A cable tie binds a light strip to each arm of a quadcopter. Without support the tie would bend the strip and crush the motor leads under it. This piece carries the strip at that point.

- Arm: flat, with two tie slots 2.2 mm wide at 10 mm centres, one each side of the piece. It needs metal under its whole footprint.
- Strip: 9 mm wide, underside 3.2 mm above the arm.
- Leads: three, 1.8 mm each, side by side along the arm, passing under the strip between the slots. They are already in place.
- Tie: 2.5 mm wide, drawn to 80 N at most in each strand.
- 8,000 needed yearly.

The tie can press with two strands of 80 N, 160 N in all, and none of it may reach the leads. So the piece is a bridge, 3.2 mm high, with a tunnel for them.

The tunnel is 5.6 mm wide and 2 mm high, 0.2 mm more than the three leads each way. It is open at the foot, so the bridge simply drops over them. At 7.8 mm wide the piece just fills the metal between the tie slots, which leaves legs of 1.1 mm. Over 8 mm of length they offer 17.6 mm², and 160 N makes 9 MPa. That is light work for ABS, and the roof above the leads is 1.2 mm thick.

I injection-mould it. The outer walls lean by 1° to leave the mould, and the tunnel's upper corners are rounded to 0.6 mm. Adhesive under the legs holds it until the tie is drawn.

The model, in CadQuery:

```python
"""Strip saddle. A bridge over the motor's three leads, between the arm's two tie slots."""

import cadquery as cq

LOOSE = 0.2
PHASE_D = 1.8
CLIP_HIGH = 3.2
SADDLE, SADDLE_WAY = (8, 7.8, CLIP_HIGH), (3 * PHASE_D + LOOSE, PHASE_D + LOOSE)  # carries the upper strip where the cable tie pulls
CASE_DRAFT = 1

way = (
    cq.Workplane("XY")
    .box(2 * SADDLE[0], SADDLE_WAY[0], 2 * SADDLE_WAY[1])
    .edges("|X")
    .fillet(0.6)
)

saddle = (
    cq.Workplane("XY")
    .rect(*SADDLE[:2])
    .extrude(SADDLE[2], taper=CASE_DRAFT)
    .cut(way)
)

result = saddle
```
